A drone's two battery packs lie on the upper plate of its centre frame, which also helps to hold the arms. Measure from the plate's centre, x aft, in millimetres.
- Packs: 194 x 88 x 62 and 2.55 kg each, lengthwise at y ±46, on pads 6 thick. They must not slide fore or aft; allow 3 g, or 75 N a pack.
- Each is tied down by a strap, 30 x 1.2, round pack and plate.
- Arm blocks below, across the four diagonals, 82 and 127 out: M3 screws 57 apart and 28 apart on each.
- Two braces below: M3 on 55 x 158.
- A flight controller, 62 x 44, sits below the centre. Its plugs must be reached with the packs out.
- The lid's 2 mm cord is tied at the rear, at y -34.
- Damp air; 120 a year.

The plate needs stops at both ends of the packs. Folding them up from the same sheet saves two brackets and their screws. That decides the alloy: 5052-H32 takes a 2 mm inside bend at 1.5 mm thickness, where 6061-T6 is liable to crack.

The lips are 84 mm wide and stand 198 mm apart, which leaves 2 mm at each end of a pack. They rise 20 mm above the plate, so 14 mm of that lies above the pads. The outline is notched at the roots of the bends.

A window of 80 x 64 mm opens over the flight controller. The inner side of each strap runs through it too; the outer side has a slot of 32 x 4 mm. The 36 screw holes are 3.4 mm, and so is the cord's hole in the rear lip. Ears reach out over the outer blocks, with windows between inner and outer ones.

The model, in CadQuery:

```python
"""Upper deck."""

import math

import cadquery as cq

ARM_ANGLES = (135, 45, 315, 225)  # front right, rear right, rear left, front left
M3_CLEAR = 3.4
TETHER_Y = -34
TETHER_DROP = 5
DECK_T = 1.5
BLOCK_RADII = (82, 127)
BLOCK_W = 64
BLOCK_PITCH = 57
BLOCK_TAP_PITCH = 28  # two more screws tie each arm block to this deck, close to the arm
BRACE_Y = 79
BRACE_PITCH = 55
PACK_SIZE = (194, 88, 62)
PACK_Y = 46
STRAP_W = 30
LIP_X, LIP_W, LIP_H, LIP_BEND = 99, 84, 18, 2
PILOT_WINDOW = (80, 64, 12)  # with the packs out, the flight controller and its plugs are reached through the tray


def grid(along, across, x=0, y=0):
    return [(x + i * along / 2, y + j * across / 2) for i in (-1, 1) for j in (-1, 1)]


def turned_by(angle, x, y):
    c, s = math.cos(math.radians(angle)), math.sin(math.radians(angle))
    return (x * c - y * s, x * s + y * c)


BLOCK_SPOTS = [turned_by(a, r, side * BLOCK_PITCH / 2) for a in ARM_ANGLES for r in BLOCK_RADII for side in (-1, 1)]
FRAME_SPOTS = [turned_by(a, r, side * BLOCK_TAP_PITCH / 2) for a in ARM_ANGLES for r in BLOCK_RADII for side in (-1, 1)] + grid(BRACE_PITCH, 2 * BRACE_Y)


def mirrored(half):
    """An outline from its corners at +y, nose first."""
    return half + [(x, -y) for x, y in half[::-1]]


def deck_ears():
    """The corners of a deck round the outer blocks at +y, nose first."""
    reach, half = BLOCK_RADII[1] + 5, BLOCK_W / 2 + 1.5
    return [turned_by(angle, reach, side * half) for angle in (135, 45) for side in (1, -1)]


def window(length, width, radius):
    """A cutter for a window with rounded corners."""
    return cq.Workplane("XY").rect(length, width).extrude(DECK_T).edges("|Z").fillet(radius)


def upper_deck_flat(lip):
    """The flat of the upper deck, which is the battery tray, out to the bends of its two lips at x = lip."""
    ears, root = deck_ears(), LIP_X - 2 * LIP_BEND - 3
    front = [(-lip, LIP_W / 2), (-root, LIP_W / 2), (-root, LIP_W / 2 + 4), (-LIP_X - 3, LIP_W / 2 + 4)]
    outline = mirrored([*front, *ears[:2], (-50, 100), (50, 100), *ears[2:], *[(-x, y) for x, y in front[::-1]]])
    flat = (
        cq.Workplane("XY")
        .polyline(outline)
        .close()
        .extrude(DECK_T)
        .edges("|Z")
        .filter(lambda e: abs(abs(e.Center().x) - lip) > 0.01)  # the corners at the bends stay square
        .fillet(1.5)
    )
    holes = cq.Workplane("XY").pushPoints([*BLOCK_SPOTS, *FRAME_SPOTS]).circle(M3_CLEAR / 2).extrude(DECK_T)
    flat = flat.cut(holes).cut(window(*PILOT_WINDOW))

    between_blocks = window(22, 30, 6).translate((sum(BLOCK_RADII) / 2, 0, 0))
    for angle in ARM_ANGLES:
        flat = flat.cut(between_blocks.rotate((0, 0, 0), (0, 0, 1), angle))

    strap_y = PACK_Y + PACK_SIZE[1] / 2 + 1
    slot = window(STRAP_W + 2, 4, 1)
    for y in (strap_y, -strap_y):
        flat = flat.cut(slot.translate((0, y, 0)))
    return flat


start = LIP_X - LIP_BEND
bend_top = DECK_T + LIP_BEND
lip = (
    cq.Workplane("XZ")
    .moveTo(start, 0)
    .radiusArc((LIP_X + DECK_T, bend_top), -(LIP_BEND + DECK_T))
    .lineTo(LIP_X + DECK_T, bend_top + LIP_H)
    .lineTo(LIP_X, bend_top + LIP_H)
    .lineTo(LIP_X, bend_top)
    .radiusArc((start, DECK_T), LIP_BEND)
    .close()
    .extrude(LIP_W / 2, both=True)
)
tether_hole = (
    cq.Workplane("YZ", origin=(LIP_X, TETHER_Y, bend_top + LIP_H - TETHER_DROP))
    .circle(M3_CLEAR / 2)
    .extrude(1.5 * DECK_T, both=True)
)

result = (
    upper_deck_flat(start)
    .union(lip)
    .union(lip.mirror("YZ"))
    .edges("|X")
    .edges(">Z")
    .fillet(1.5)
    .cut(tether_hole)
)
```
